An eight-pole servo rotor has a laminated core, 80 mm long, with magnets glued to its outside. Please design the sheet.

The shaft's seat is 45.06 mm across and has a keyway 6 mm wide and 3 mm deep. The magnets are arcs of 42° with an inner radius of 43 mm, in two rows of 40 mm along the shaft. The second row must stand 7.5° round from the first, to cancel cogging, while the keyway runs straight through. The fitter needs something to set the magnets against.

Peak torque is 70 N m. At 0.5 mm a sheet we use 320,000 a year, and I want a single sheet for both rows.

One shape can serve both rows if it is not symmetrical about its tab. The pole pattern is turned 3.75° from the tab, half the stagger. Turned over, the same sheet stands 3.75° the other way, and the rows end up 7.5° apart with the tabs still in line. So one stamping in M400-50A does for all 160 places.

The outside is 86 mm, to match the magnets. Between the 42° arcs 3° remain, about 2.2 mm; a nib 2 mm wide and 1 mm high stands in each gap and places the magnets.

The bore is 45 mm, a press fit of 0.06 mm on the shaft. A tab 5.9 mm wide reaches 2.5 mm into the keyway. It clocks the sheet and backs up the press fit, and stays 0.5 mm off the keyway's floor.

CAD program (build123d, mm):

```python
"""Rotor sheet. A pole's middle lies half the stagger off the tab, and the nibs lie midway between the poles: turned over, the sheet serves the second row."""

from build123d import *

SHEET_T = 0.5
POLES, STAGGER = 8, 7.5
CORE_D = 86
CORE_BORE = 45
NIB_W, NIB_H = 2, 1
TAB_W, TAB_DEPTH, TAB_PLAY = 6, 3, 0.1

with BuildPart() as sheet:
    with BuildSketch():
        Circle(CORE_D / 2)
        with PolarLocations(CORE_D / 2, POLES, STAGGER / 2 + 180 / POLES):
            RectangleRounded(2 * NIB_H, NIB_W, 0.3)
        Circle(CORE_BORE / 2, mode=Mode.SUBTRACT)
        with Locations((CORE_BORE / 2, 0)):
            RectangleRounded(2 * (TAB_DEPTH - 0.5), TAB_W - TAB_PLAY, 0.5)
    extrude(amount=SHEET_T)

result = sheet.part
```
